Patients with poor control of their hands turn a pair of arm cranks. Between each hand and its crank we want a round guard that turns with the grip and also closes the grip's bearings. That makes 300 a year.

Distances run outward from the crank's face along the grip's axis. The crank is 34 mm wide. A 17 mm spanner must reach the spindle's collar, 20 mm across, in the first 8 mm. The bearings start at 10 mm and have a 35 mm outside and a 21.4 mm inner ring, which stands still with the spindle. They sit in the grip's aluminium core, whose head is 42 mm across and runs from 10 to 38 mm. The rubber grip, 28 mm across, begins at 38 mm.

The hand pushes with up to 115 N. It is wiped with disinfectant.

The guard is a dished ring round the core's head. At 82 mm across it stands 24 mm past the crank's edges on both sides, which helps to keep fingers off the crank.

Its back face is at 8.5 mm, which leaves the spanner its gap. A lip 1.5 mm thick runs inward to a 30 mm opening. It overlaps the bearings' outer rings, and clears the still inner ring and the collar. So it holds the bearings in, but doesn't seal them: round the collar a ring 5 mm wide stays open to the disinfectant. We therefore ask the bearings' designer for 6202-2RS, which have rubber seals of their own on both sides. They measure 15 x 35 x 11 mm, like the open ones, so the guard fits them as it is. On the hand's side the rim slopes down to 46 mm across at 37 mm, so the hand meets a cone and no sharp rim. The rim's corners are rounded by 3 and 4 mm.

The bore is 42.1 mm, 0.05 mm a side over the core, and is bonded. Over 27 mm of length that is about 3,500 mm² of glue, so 115 N is next to nothing and no screw heads collect dirt. It is turned from a sawn blank of 6061-T6 and finished black; at 300 a year a mould wouldn't pay.

The model, in CadQuery:

```python
"""Grip guard. Bonded over the core's head; its lip shuts the bearings in."""

import cadquery as cq

PIVOT_LIP = 1.5
PIVOT_LIP_R = 15
GRIP_COLLAR = 10
GRIP_HEAD_D = 42
GUARD_D = 82
GUARD_END = 37

r, lip, bore = GUARD_D / 2, GRIP_COLLAR - PIVOT_LIP, GRIP_HEAD_D / 2 + 0.05
rim = cq.selectors.RadiusNthSelector(-1)

result = (
    cq.Workplane("XZ")
    .polyline([
        (PIVOT_LIP_R, lip),
        (r, lip),
        (r, 26),
        (23, GUARD_END),
        (bore + 0.5, GUARD_END),
        (bore, GUARD_END - 0.5),
        (bore, GRIP_COLLAR),
        (PIVOT_LIP_R, GRIP_COLLAR),
    ])
    .close()
    .revolve(360, (0, 0, 0), (0, 1, 0))
    .edges(rim).edges("<Z").fillet(3)
    .edges(rim).edges(">Z").fillet(4)
)
```
